A robot's shoulder motor drives a reducer on the same axis. The opening between them must be large enough to screw the arm on through it, so it is wider than the motor's spigot. This part closes it and centres the motor.

1. Housing: a 250 mm H7 pilot at the bottom of a 294 mm recess. Eight M8 threads lie on a 270 mm circle, the first at 22.5°. An O-ring sits in the housing round the pilot's mouth.
2. Motor: 24 kg, with its face 18 mm outside the housing's seat. It has a 114.3 mm spigot, an O-ring in its face just outside that, and four M12 screws on a 200 mm circle at 45°, which reach 22 mm past its face.
3. The motor's gear meshes inside the reducer, so the two pilots must be true to each other within 0.02 mm.
4. Torque is 80 N·m at peak. Grease lies on the inner side.
5. 400 are needed a year.

Two round fits that must agree within 0.02 mm point to a turned ring. I use 6061-T6: the load is small, 80 / 0.1 = 800 N shared by four screws, and a steel plate would only add weight.

The ring is 290 mm across and 18 mm thick, which puts the motor's face where its gear needs it. A spigot 5 mm long enters the housing. It is 0.02 mm under 250, enough to go in by hand without letting the gear wander. The 114.3 mm bore goes right through and takes the motor's spigot.

The motor's screws lie inside the spigot's diameter, where the metal is 23 mm thick. Their threads therefore hold 22 mm, or 1.8 diameters, which aluminium needs. They run through into the grease side and are sealed with thread lock. The eight M8 holes are plain. Both faces stay flat, since the two O-rings have their grooves in the neighbours.

The part in CadQuery (millimetres):

```python
"""Motor plate."""

import cadquery as cq

SPIGOT_PLAY = 0.02  # off each spigot that centres a gear mesh: reducer case, motor plate and motor
EDGE_BREAK = 0.5

MOTOR_PILOT = 114.3
MOTOR_CIRCLE = 200
MOTOR_SCREW = 12
PLATE_THICK = 18
PLATE_D = 290
PLATE_PILOT = 250
SPIGOT_HEIGHT = 5
SCREW_CIRCLE = 270
SCREW_CLEARANCE = 9

result = (
    cq.Workplane("XY")
    .circle(PLATE_D / 2)
    .extrude(PLATE_THICK)
    .edges("%CIRCLE")
    .chamfer(EDGE_BREAK)
    # spigot
    .faces(">Z")
    .workplane()
    .circle((PLATE_PILOT - SPIGOT_PLAY) / 2)
    .extrude(SPIGOT_HEIGHT)
    .faces(">Z")
    .edges()
    .chamfer(EDGE_BREAK)
    # motor pilot bore
    .faces(">Z")
    .workplane()
    .hole(MOTOR_PILOT)
    .edges(cq.selectors.RadiusNthSelector(0))
    .chamfer(EDGE_BREAK)
    # screw holes
    .faces(">Z")
    .workplane(origin=(0, 0, 0))
    .polarArray(SCREW_CIRCLE / 2, 22.5, 360, 8)
    .hole(SCREW_CLEARANCE)
    # motor screws
    .faces(">Z")
    .workplane(origin=(0, 0, 0))
    .polarArray(MOTOR_CIRCLE / 2, 45, 360, 4)
    .hole(MOTOR_SCREW)
)
```
